A harness cable swings this finger of a prosthetic split hook open by 55°, and three 14 mm wide rubber bands, 22 to 24 mm forward of the hinge, shut it with up to 3.1 N m. From the hinge axis and the hook's middle plane, it turns on two bearing races (16.52 mm outside, 3.6 mm long), whose backs face each other 1.5 mm apart about a level 4.65 mm below the plane; the fixed finger's 20.4 mm cheek fills the space above, and its stop lies 30° off straight back, on the cable's side. The cable pulls toward the wrist through a 7.14 mm ball with a 2.9 mm neck, with 50 mm of travel, 100 N in use and 250 N at worst; the lined, curled end meets its partner 2 mm beside the axis and takes 100 N knocks 98 mm forward. Yearly need: 3,000, for wet use.

Finger and cable lever are one piece, a bell crank, so no joint between them can work loose. It is drop-forged in 7075-T6, light and strong along the grain, then milled at the hub, fork and tip.

The travel allows a lever of at most 50 / (2 × sin 27.5°) = 54 mm, and 2.9 N m at 100 N, with the cable 33° off square in the open hook, asks for at least 35 mm. I put the ball at 48.7 mm, which uses 44.8 mm of travel. It sits in a 7.3 mm seat over a 5.5 mm hole; a 3 mm slot lies in the plane of the swing, so the neck stays free as the finger turns.

The hub is 19.4 mm across, with a seat from each side and a 1.5 mm web between. The races bear on that web, so a tilting load doesn't rely on the press fit. The wall round the seats is only 1.25 mm at the outer ring, so the notch beside the hub has a 2 mm radius.

CAD program (build123d, mm):

```python
"""Moving finger. The hinge axis stands at x = -2, y = 0; the tips meet at x = 0, +y is forward, and z counts up from the hook's middle plane."""

import functools
import math
from build123d import *

PIVOT_X = -2
FLAT_Z = 7  # half the body's thickness
CROWN = 0.3  # forged crown that the two flats take off
DRAFT = 3
BOSS_STOCK, BOSS_EDGE, HUB_STOCK = 1.3, 3, 1  # the forged boss from which cheek and hub are cut
CHEEK_D = 20.4
HUB_D = 19.4
RING_D, HUB_Z, HUB_BLEND = 19, -9, 0.762  # the hub stands out as a ring on its underside
LAP_EDGE = 0.7  # bevel where the thumb's root runs round the cheek
LAP_SIDE, LAP_GAP = 0.3, 0.3  # running gaps round and between the half-lapped hubs
MOUTH_R = 0.9
HUB_NOTCH_R = 2
STOP_ANGLE = 240
SWING = 55  # opens the tips about 90
NOSE_ANGLE, HEEL_ANGLE = 91, STOP_ANGLE - SWING  # the moving finger's faces beside its hub
THUMB_RISE = 25  # toward the inside of the curl
THUMB = [
    (1.6, 6, 1.6, 7, 0.6, 2, 0, 0),
    (0.5, 1, 0.5, 11.7, 5.5, 3, 0, 0),
    (-2, -2, -2, 13.4, 7.4, 5, 0, 0),
    (-6.5, -3.5, -6.5, 13.5, 7.4, 5, 0, 0),
    (-11.5, -4, -10.5, 13.6, 7.4, 4, 0, 0),
    (-15.4, -2.4, -13.5, 14, 6.8, 2.9, 0, 0),
    (-17.3, 4.2, -16, 14.9, 5.7, 2.4, 0.3, 5),
    (-21, 7.8, -19.5, 16.3, 4.8, 2.2, 1.2, 15),
    (-27, 9.9, -25, 17.9, 4.4, 2.2, 3.3, THUMB_RISE),
    (-34, 11.8, -32, 19.6, 4.4, 2.2, 6.3, THUMB_RISE),
    (-40.5, 13.3, -38.5, 21.1, 4.9, 2.2, 9.3, THUMB_RISE),
    (-45.3, 14.1, -43.4, 22, 6.5, 2.4, 11.5, THUMB_RISE),
    (-49.7, 14.5, -47.8, 22.5, 8.1, 2.8, 13.4, THUMB_RISE),
    (-52.3, 15.2, -50.6, 22.3, 8.2, 2.8, 14.5, THUMB_RISE),
    (-53.5, 16.8, -52.4, 21.2, 7, 2.8, 15, THUMB_RISE),
    (-53.6, 18.5, -53.3, 19.7, 5, 2.4, 15.2, THUMB_RISE),
]
PRONG_Z = 21.2  # small round flat on the fork's upper prong
TERMINAL = Vector(-47.3, 18, 15)  # middle of the ball, deep enough to swivel 20 degrees each way in the hole
TERMINAL_SEAT_D = 7.3
TERMINAL_HOLE_D, TERMINAL_SLOT = 5.5, 3  # the slot lies square to the pivot's axis: as the hook opens further, the terminal's neck swings into it
SEAT_X, SEAT_D, SEAT_FROM = 12, 8.4, 11
ROOT_BLEND = 2.5  # fillet between a seat and the body or thumb
SEAT_BLEND, BLEND_Y = 2.2, 30.3  # fillet under the flange, and where it starts
FLANGE_Y = 33.6
FLANGE = [
    (2.3, 34.1, 0.6, 1, 3),
    (2.6, 34.1, 1.2, 5.2, 4),
    (3.3, 34.1, 1.6, 7.6, 5),
    (5, 34, 1.7, 8.5, 5),
    (13, FLANGE_Y, 1.7, 8.5, 5),
    (17.5, 33.3, 1.7, 7.2, 5),
    (20.3, 33.1, 1.6, 5.1, 4.5),
    (21.8, 33, 1.3, 2.7, 3.5),
    (22.3, 33, 0.7, 0.7, 2.5),
]
TINE = (
    (34.6, 0, 0, 12.3, 6.6, 7, 7, 2),
    (35.8, 0, 0, 12.3, 4.8, 4.9, 5.1, 2),
    (38, -0.2, -3, 12.3, 3.9, 3.9, 4.2, 2),
    (41.5, -0.5, -7, 12.5, 3.7, 3.6, 4, 2),
    (49, -1.7, -12, 12.9, 3.6, 3.5, 3.9, 2.2),
    (56, -3.5, -16, 13.5, 3.7, 3, 4, 2.6),
    (63.5, -5.9, -19, 14.4, 3.8, 2.3, 4.2, 3.2),
    (71, -8.4, -18, 14.5, 4.1, 2, 4.3, 3.6),
    (78.5, -10.5, -11, 13.3, 4.3, 2, 4.5, 3.6),
    (86, -10.9, 6, 10.8, 4.3, 2, 4.6, 3.6),
    (93.3, -8.8, 28, 7.7, 4.3, 2, 4.6, 3.6),
    (98.7, -4, 55, 5.4, 4.3, 2, 4.5, 3.6),
    (101.4, 3, 78, 4.1, 4.2, 2, 4.2, 3.6),
    (102.1, 10.2, 92, 3.3, 4.1, 2.4, 3.9, 3.6),
    (100.9, 17.3, 106, 2.4, 4.1, 3.1, 3.5, 3.6),
    (98, 23.8, 121, 1.5, 3.9, 2.4, 3.1, 3.2),
    (96.5, 26, 125, 1, 3.4, 1.9, 2.7, 2.8),
    (95.5, 27.3, 126, 0.7, 2.2, 1.4, 1.8, 2.4),
    (95.1, 27.8, 126, 0.7, 0.5, 0.5, 0.5, 2),
)
LINED = TINE[5:16]
RECESS = 0.5  # from the widest line to the floor of the lining's recess
STEP_R = 2  # root of the step at the lining's start, where the finger is most stressed
RACE_D = 16.5
RACE_L = 3.6
WEB_Z, WEB_T, WEB_BORE = (HUB_Z - LAP_GAP) / 2, -HUB_Z - LAP_GAP - 2 * RACE_L, 12
LEAD = 0.3
UP = (Align.CENTER, Align.CENTER, Align.MIN)
DOWN = (Align.CENTER, Align.CENTER, Align.MAX)
FORK_PLANE = Plane(TERMINAL, x_dir=(-1, 0, 0), z_dir=(0, 1, 0))


def even(rows, count=32):
    """Rows at even steps, on curves that pass through the given ones and never overshoot them."""
    steps = [math.dist(a[:5], b[:5]) for a, b in zip(rows, rows[1:])]
    rates = [[(v - u) / h for u, v in zip(a, b)] for a, b, h in zip(rows, rows[1:], steps)]
    slopes = [rates[0], *([2 * p * q / (p + q) if p * q > 0 else 0 for p, q in zip(a, b)] for a, b in zip(rates, rates[1:])), rates[-1]]
    for i in range(count):
        s, k = i * sum(steps) / (count - 1), 0
        while k < len(steps) - 1 and s > steps[k]:
            s, k = s - steps[k], k + 1
        t, h = s / steps[k], steps[k]
        yield [(1 - t) ** 2 * ((1 + 2 * t) * a + t * h * p) + t * t * ((3 - 2 * t) * b + (t - 1) * h * q) for a, b, p, q in zip(rows[k], rows[k + 1], slopes[k], slopes[k + 1])]


def unit(turn, full):
    """The point of a rounded unit square at that angle. Fullness 2 is a circle, 5 nearly square."""
    c, s = math.cos(math.radians(turn)), math.sin(math.radians(turn))
    r = (abs(c) ** full + abs(s) ** full) ** (-1 / full)
    return r * c, r * s


def across(x0, y0, x1, y1, half, full, z=0, lean=0):
    """The section between two points of the plan, at height z, leaning about that line. Both halves have draft."""
    a, b = Vector(x0, y0, z), Vector(x1, y1, z)
    way, reach, halves = (b - a).normalized(), (b - a).length / 2, []
    up = Vector(0, 0, 1).rotate(Axis((0, 0, 0), way), lean)
    slope = half * math.tan(math.radians(DRAFT))
    for side in (1, -1):
        points = [(a + b) / 2 + (way * u * (reach - slope * v) + up * v * half) * side for u, v in (unit(turn, full) for turn in range(0, 181, 15))]
        ends = [(up * end * half - way * slope) * side * math.radians(15) for end in (1, -1)]
        halves.append(Edge.make_spline(points, ends, parameters=list(range(len(points))), scale=False))
    return Face(Wire(halves))


def oval(row, web=0):
    """Points round one section of the finger: half round outside, fuller on the gripping side. web lengthens it toward the inside of the curl."""
    outward, inward, half, full = row[4:]
    corners = [unit(turn, 2.2 if 270 < turn < 450 else full) for turn in range(180, 540, 15)]
    return [station(row).from_local_coords((u * (outward if u > 0 else inward), v * (half if v > 0 else half + web))) for u, v in corners]


def station(row):
    """The plane of one finger section: x outward, z along the finger."""
    y, z, lean, x = row[:4]
    return Plane((x, y, z), x_dir=(1, 0, 0), z_dir=Vector(0, 1, 0).rotate(Axis.X, lean))


@functools.cache
def thumb():
    with BuildPart() as part:
        loft([across(*row) for row in even(THUMB)])
    return part.part


@functools.cache
def tine():
    with BuildPart() as part:
        loft([Face(Wire([Edge.make_spline(points, periodic=True, parameters=list(range(len(points) + 1)))])) for points in map(oval, TINE)])
    return part.part


@functools.cache
def recess():
    """The room on a finger's inner side that the lining fills."""
    with BuildPart() as part:
        loft([station(row) * Pos(-RECESS - 4, 0) * Face.make_rect(8, 14) for row in LINED])
        fillet(part.edges().sort_by_distance(station(LINED[0]).origin)[0], STEP_R)
    return part.part


@functools.cache
def boss(diameter, bottom=-FLAT_Z - CROWN / 2):
    """The forged boss round the pivot."""
    radius, top, slope = diameter / 2 + BOSS_STOCK, FLAT_Z + CROWN / 2, math.tan(math.radians(DRAFT))
    with BuildPart() as part:
        with BuildSketch(Plane.XZ.shift_origin((PIVOT_X, 0, 0))) as half:
            Polygon((0, bottom), (radius + bottom * slope, bottom), (radius, 0), (radius - top * slope, top), (0, top), align=None)
            fillet(half.vertices().filter_by_position(Axis.X, diameter / 2, radius, inclusive=(True, False)), BOSS_EDGE)
        revolve(axis=Axis((PIVOT_X, 0, 0), (0, 0, 1)))
    return part.part


@functools.cache
def band_seat(side):
    """A band seat with its flange; side is 1 for the fixed finger, -1 for the moving one."""
    with BuildPart() as part:
        loft([across(side * x, y - thick, side * x, y + thick, half, full) for x, y, thick, half, full in even(FLANGE, 24)])
        with BuildSketch(Location((side * SEAT_X, 0, 0), (0, side * 30, 0))):
            r = SEAT_D / 2
            with BuildLine():
                Polyline((r + SEAT_BLEND, BLEND_Y + SEAT_BLEND), (r + SEAT_BLEND, FLANGE_Y), (0, FLANGE_Y), (0, SEAT_FROM), (r, SEAT_FROM), (r, BLEND_Y))
                CenterArc((r + SEAT_BLEND, BLEND_Y), SEAT_BLEND, 90, 90)
            make_face()
        revolve(axis=Axis((side * SEAT_X, 0, 0), (0, 1, 0)))
    return part.part


def seat_foot(part):
    """The edges along which a band seat meets the body or the thumb."""
    return part.faces().filter_by(GeomType.CYLINDER)[0].edges().filter_by(GeomType.BSPLINE)


@functools.cache
def moving_root():
    """Thumb, band seat and boss, as forged."""
    with BuildPart() as part:
        add([thumb(), band_seat(-1)])
        fillet(seat_foot(part), ROOT_BLEND)
        add(boss(HUB_D, HUB_Z - HUB_STOCK))
    return part.part


@functools.cache
def finger():
    """The fixed finger beyond its flange; the moving finger has its mirror image."""
    with BuildPart() as part:
        add(tine())
        split(bisect_by=Plane.YZ, keep=Keep.TOP)  # the flat on which the tips meet
        add(recess(), mode=Mode.SUBTRACT)
    return part.part


def lap(start, end, diameter, mode, corner):
    """What a half lap takes away: the wedge about the pivot in which the other finger swings, less the own hub or with the other's."""
    with BuildSketch() as waste:
        Polygon((0, 0), *(Vector(20, 0).rotate(Axis.Z, start + (end - start) * k / 6) for k in range(7)), align=None)
        Circle(diameter / 2, mode=mode)
        ends = [Vector(diameter / 2, 0).rotate(Axis.Z, turn) for turn in (start, end)]
        fillet([waste.vertices().sort_by_distance(at)[0] for at in ends], corner)
    return Pos(PIVOT_X, 0) * waste.sketch


with BuildPart() as part:
    add(moving_root())
    with Locations((PIVOT_X, 0, FLAT_Z)):  # the top flat
        Cylinder(20, 2, align=UP, mode=Mode.SUBTRACT)
    split(bisect_by=Plane.XY.offset(HUB_Z), keep=Keep.TOP)
    with BuildSketch(Plane.XZ.shift_origin((PIVOT_X, 0, 0))) as relief:  # the lower flat, round the hub's ring
        Polygon((RING_D / 2, HUB_Z - 1), (20, HUB_Z - 1), (20, -FLAT_Z), (RING_D / 2, -FLAT_Z), align=None)
        fillet(relief.vertices().sort_by_distance((0, 0))[0], HUB_BLEND)
    revolve(axis=Axis((PIVOT_X, 0, 0), (0, 0, 1)), mode=Mode.SUBTRACT)
    floor = Pos(0, 0, -LAP_GAP)
    extrude(floor * lap(HEEL_ANGLE, NOSE_ANGLE + 360, HUB_D, Mode.SUBTRACT, HUB_NOTCH_R), -HUB_Z, (0, 0, -1), mode=Mode.SUBTRACT)
    extrude(floor * lap(HEEL_ANGLE, NOSE_ANGLE + 360, CHEEK_D + 2 * LAP_SIDE, Mode.ADD, MOUTH_R), FLAT_Z + 1, (0, 0, 1), mode=Mode.SUBTRACT)
    with Locations((PIVOT_X, 0, FLAT_Z)):
        edge = CHEEK_D / 2 + LAP_SIDE + LAP_EDGE
        Cone(edge - 2, edge + 2, 4, mode=Mode.SUBTRACT)
    split(bisect_by=Plane.XY.offset(PRONG_Z), keep=Keep.BOTTOM)
    mirror(finger(), Plane.YZ)
    with BuildSketch(Plane.XZ.shift_origin((PIVOT_X, 0, WEB_Z))):  # a race's seat on each side of the web
        r, web = RACE_D / 2, WEB_T / 2
        Polygon((0, 0), (WEB_BORE / 2, 0), (WEB_BORE / 2, web), (r, web), (r, web + RACE_L - LEAD), (r + LEAD, web + RACE_L), (0, web + RACE_L), align=None)
        mirror(about=Plane.XZ)
    revolve(axis=Axis((PIVOT_X, 0, 0), (0, 0, 1)), mode=Mode.SUBTRACT)
    with Locations(FORK_PLANE):  # ball seat, cable hole and slot
        Sphere(TERMINAL_SEAT_D / 2, mode=Mode.SUBTRACT)
        Cylinder(TERMINAL_SEAT_D / 2, 10, align=UP, mode=Mode.SUBTRACT)
        Cylinder(TERMINAL_HOLE_D / 2, 10, align=DOWN, mode=Mode.SUBTRACT)
        Box(12, TERMINAL_SLOT, 20, align=(Align.MIN, Align.CENTER, Align.CENTER), mode=Mode.SUBTRACT)

result = part.part
```
